This is the floor of a mains-powered bench instrument; everything inside stands on it but the drive, which hangs from the housing and whose motor ends 2.8 mm above the rails' tops near (98, 98). Positions are (x, y) from the axis of the bowl that turns on top, 9.5 mm behind the housing's middle, x rearward, in mm.
- It lies on two rails 17 wide, along y ±125.5, which carry the feet.
- M4 screws pass up into the housing's pillars at x −112 and 78, y ±125.5.
- M3 screws hold the front panel at (−146.7, ±125.5) and the rear panel at (111.5, −90) and (111.5, 8).
- M3 standoffs: circuit board at x 15 and 97, y −33 and 63; cable clip at (38, −62).
- M4 studs: a 520 g transformer at (−10, −118) and (−10, −46); earth at (86, −108) and (72, −56).
- Room inside the housing: x −156 to 138, y ±138. Behind x 120, keep y −102 to 65 open, and clear the housing's walls on either side of that, which reach y −104.3 and 67.3.
- The board, over x 10 to 118, needs air from below; the instrument draws 15 W.
- Hands reach the front edge and the rear opening.
- Make 2,500 a year.

A flat floor with many holes suits laser-cut sheet, and galvanised steel takes clinched studs and standoffs and gives earth a sound contact.

The housing's weight goes through the pillars straight into the rails, so the sheet carries little beyond the transformer. At worst, in mid-span, its 5.1 N would bend a sheet 1.21 mm thick and 290 mm wide by about 0.2 mm over 251 mm. That thickness is enough. A flange 10 mm high along each side stiffens the tray lengthways and stays 3 mm clear of the housing.

Sixteen slots of 3 × 34 mm let air in under the board. The rear edge is notched at x 120 for the opening.

The front edge and the edge of that notch can be touched, so both are chamfered 0.3 mm above and below on the mill after cutting.

CAD program (FreeCAD, mm):

```python
"""Tray."""

import math
import FreeCAD as App
import Part
from FreeCAD import Vector


def sin(degrees):
    return math.sin(math.radians(degrees))


def cos(degrees):
    return math.cos(math.radians(degrees))


def polar(radius, degrees):
    return radius * cos(degrees), radius * sin(degrees)


REAR = 141
RECESS_Y = (-100, 63)
SHEET, BEND_R = 1.21, 1.21  # order galvanised sheet as 1.2 mm, not as 18 gauge, which is 1.31 when galvanised
TRAY_X = (-155.5, 136)
TRAY_HALF = 135
TRAY_FLANGE = 10
TRAY_FLANGE_X = (-138, 130)
TRAY_CHAMFER = 0.3
SCREW_Y = 125.5
PILLAR_X = (-112, 78)
PILLARS = [(x, side * SCREW_Y) for x in PILLAR_X for side in (-1, 1)]
PANEL_SCREW_X = -146.7
REAR_SCREWS = [(111.5, -90), (111.5, 8)]
VENTS, VENT_SIZE = [(x, y) for x in range(20, 91, 10) for y in (-15, 45)], (3, 34)
CLINCH_HOLE, M3_CLEAR, M4_CLEAR = 4.2, 3.4, 4.5
REAR_X = 120
REAR_Y = (RECESS_Y[0] - 4, RECESS_Y[1] + 4)
MAIN_SCREWS = [(15, -33), (15, 63), (97, -33), (97, 63)]
TRANSFORMER_XY, TRANSFORMER_FEET = (-10, -82), 72
CABLE_CLIP_XY = (38, -62)
EARTH_XY = (86, -108)
BOND_XY = (72, -56)
TRANSFORMER_STUDS = [(TRANSFORMER_XY[0], TRANSFORMER_XY[1] + side * TRANSFORMER_FEET / 2) for side in (-1, 1)]


def panel(xs, ys, radius=0):
    """A rectangle of sheet between two x and two y."""
    sheet = Part.makeBox(xs[1] - xs[0], ys[1] - ys[0], SHEET, Vector(xs[0], ys[0], 0))
    if radius:
        sheet = sheet.makeFillet(radius, [e for e in sheet.Edges if e.BoundBox.ZLength > SHEET / 2])
    return sheet


def grown(span, by):
    return span[0] - by, span[1] + by


def slot(x, y, width, length):
    """An upright slot through the sheet, round at both ends."""
    r = width / 2
    h = length / 2 - r
    a, b = Vector(x + r, y - h, 0), Vector(x + r, y + h, 0)
    c, d = Vector(x - r, y + h, 0), Vector(x - r, y - h, 0)
    outline = Part.Wire([
        Part.LineSegment(a, b).toShape(),
        Part.Arc(b, Vector(x, y + h + r, 0), c).toShape(),
        Part.LineSegment(c, d).toShape(),
        Part.Arc(d, Vector(x, y - h - r, 0), a).toShape(),
    ])
    return Part.Face(outline).extrude(Vector(0, 0, SHEET))


TRAY_HOLES = ([(at, M4_CLEAR) for at in PILLARS] + [((PANEL_SCREW_X, side * SCREW_Y), M3_CLEAR) for side in (-1, 1)] + [(at, M3_CLEAR) for at in REAR_SCREWS]
              + [(at, CLINCH_HOLE) for at in MAIN_SCREWS + [CABLE_CLIP_XY]] + [(at, 4) for at in TRANSFORMER_STUDS + [EARTH_XY, BOND_XY]])


def tray_floor():
    """The tray between its two flanges, with the notch for the rear recess."""
    flat = TRAY_HALF - SHEET - BEND_R
    floor = panel(TRAY_X, grown((0, 0), flat - 2), 2)
    floor = floor.fuse(panel(TRAY_FLANGE_X, (-flat, flat))).removeSplitter()
    cuts = [panel((REAR_X, REAR + 5), grown(REAR_Y, 1.5), 2)]
    for (x, y), diameter in TRAY_HOLES:
        cuts.append(Part.makeCylinder(diameter / 2, SHEET, Vector(x, y, 0)))
    for x, y in VENTS:
        cuts.append(slot(x, y, *VENT_SIZE))
    return floor.cut(cuts)


def flange_point(y, z):
    return Vector(TRAY_FLANGE_X[0], y, z)


TRAY_EDGES = [(TRAY_X[0], (-TRAY_HALF, TRAY_HALF)), (REAR_X, RECESS_Y)]

# The flange seen on its edge, with 1 mm of the floor
outer_r = SHEET + BEND_R
bend_y, bend_z = TRAY_HALF - outer_r, outer_r
outer_y, outer_z = polar(outer_r, -45)
inner_y, inner_z = polar(BEND_R, -45)
p1 = flange_point(bend_y - 1, 0)
p2 = flange_point(bend_y, 0)
p3 = flange_point(TRAY_HALF, bend_z)
p4 = flange_point(TRAY_HALF, TRAY_FLANGE)
p5 = flange_point(TRAY_HALF - SHEET, TRAY_FLANGE)
p6 = flange_point(TRAY_HALF - SHEET, bend_z)
p7 = flange_point(bend_y, SHEET)
p8 = flange_point(bend_y - 1, SHEET)
edge = Part.Face(Part.Wire([
    Part.LineSegment(p1, p2).toShape(),
    Part.Arc(p2, flange_point(bend_y + outer_y, bend_z + outer_z), p3).toShape(),
    Part.LineSegment(p3, p4).toShape(),
    Part.LineSegment(p4, p5).toShape(),
    Part.LineSegment(p5, p6).toShape(),
    Part.Arc(p6, flange_point(bend_y + inner_y, bend_z + inner_z), p7).toShape(),
    Part.LineSegment(p7, p8).toShape(),
    Part.LineSegment(p8, p1).toShape(),
]))
flange = edge.extrude(Vector(TRAY_FLANGE_X[1] - TRAY_FLANGE_X[0], 0, 0))

tray = tray_floor().multiFuse([flange, flange.mirror(Vector(0, 0, 0), Vector(0, 1, 0))]).removeSplitter()

chamfers = []
for x, (start, end) in TRAY_EDGES:
    for z in (0, SHEET):
        corners = [
            Vector(x + TRAY_CHAMFER, start, z),
            Vector(x, start, z + TRAY_CHAMFER),
            Vector(x - TRAY_CHAMFER, start, z),
            Vector(x, start, z - TRAY_CHAMFER),
        ]
        diamond = Part.Face(Part.makePolygon(corners + corners[:1]))
        chamfers.append(diamond.extrude(Vector(0, end - start, 0)))

result = tray.cut(chamfers).removeSplitter()
Part.show(result)
```
